A rocker in a robot finger has two steel plates, 1.2 mm thick with 6.00 mm holes, and this part joins them to their 4 mm pivot pin. From the middle plane, the plates' inner faces lie at 1.55 mm to each side and the faces of the pivot's two bushes at 5.0 mm. The pin is driven in from one side when the rocker already stands between the bushes. In the middle plane a tendon 0.8 mm thick passes with its centre as close as 3.4 mm to the pivot's axis. Each plate pushes across the pivot with about 1,000 N at peak, over a swing of some 80 degrees. Yearly need: 40, for indoor use.

The plates must be set apart, held square and fixed to the pin, so I make a turned hub with a collar. The collar is 7 mm across and 3.1 mm wide, and the plates are pressed against it from both ends, on 6.02 mm seats with tapered leads.

At 3.5 mm radius the collar would foul the tendon, whose near edge comes to 3.0 mm. A groove 1.6 mm wide and 5.6 mm across at its floor leaves it 0.2 mm.

The hub is 9.9 mm long, which is 0.05 mm short of the bush at each end. When the pin is driven into the 3.98 mm bore, the hub backs on to the far bush, and the thin plates carry none of that force.

A plate's 1,000 N on 6 x 1.2 mm is about 140 MPa. 7075 takes that and keeps the moving rocker light. It is turned from bar.

The part in OpenSCAD (millimetres):

```openscad
// Rocker hub. The plates are pressed against its collar on the bench. It reaches from bush to bush, and so takes the force that presses the pivot pin in.

$fn = 96;

SPREAD_PIN = 4;
TIGHT = 0.02;
LEAD_IN = 0.3;
SPREAD_BUSH = [SPREAD_PIN, 5.5, 4];
CHEEK_OUT = 9;
ROCKER_Y = 1.55;
END_PLAY = 0.05;
ROCKER_SEAT = 6;
ROCKER_COLLAR = 7;
ROCKER_WAIST = [5.6, 1.6];
eps = 0.01;

// A hole up from the origin; mouth is the width of a 90 degree chamfer at both ends.
module flared_hole(d, length, mouth) {
    translate([0, 0, -eps])
        cylinder(d = d, h = length + 2 * eps);
    for (side = [0, 1])
        translate([0, 0, side * length])
            mirror([0, 0, side])
                translate([0, 0, -eps])
                    cylinder(r1 = d / 2 + mouth + eps, r2 = d / 2 - eps, h = mouth + 2 * eps);
}

// Diameter and z from one end of the rocker's hub to its collar.
function hub_profile() =
    let (seat = ROCKER_SEAT + TIGHT, end = CHEEK_OUT - SPREAD_BUSH[2] - END_PLAY)
    [[seat - LEAD_IN, end], [seat, end - 2 * LEAD_IN], [seat, ROCKER_Y], [ROCKER_COLLAR, ROCKER_Y]];

half = [for (p = hub_profile()) [p[0] / 2, p[1]]];
end = half[0][1];

module hub() {
    difference() {
        rotate_extrude()
            difference() {
                polygon(concat(
                    [[0, -end]],
                    [for (p = half) [p[0], -p[1]]],
                    [for (i = [len(half) - 1 : -1 : 0]) half[i]],
                    [[0, end]]
                ));
                translate([ROCKER_WAIST[0] / 2, -ROCKER_WAIST[1] / 2])
                    square([ROCKER_COLLAR - ROCKER_WAIST[0] / 2, ROCKER_WAIST[1]]);
            }
        translate([0, 0, -end])
            flared_hole(SPREAD_PIN - TIGHT, 2 * end, LEAD_IN / 2);
    }
}

hub();
```
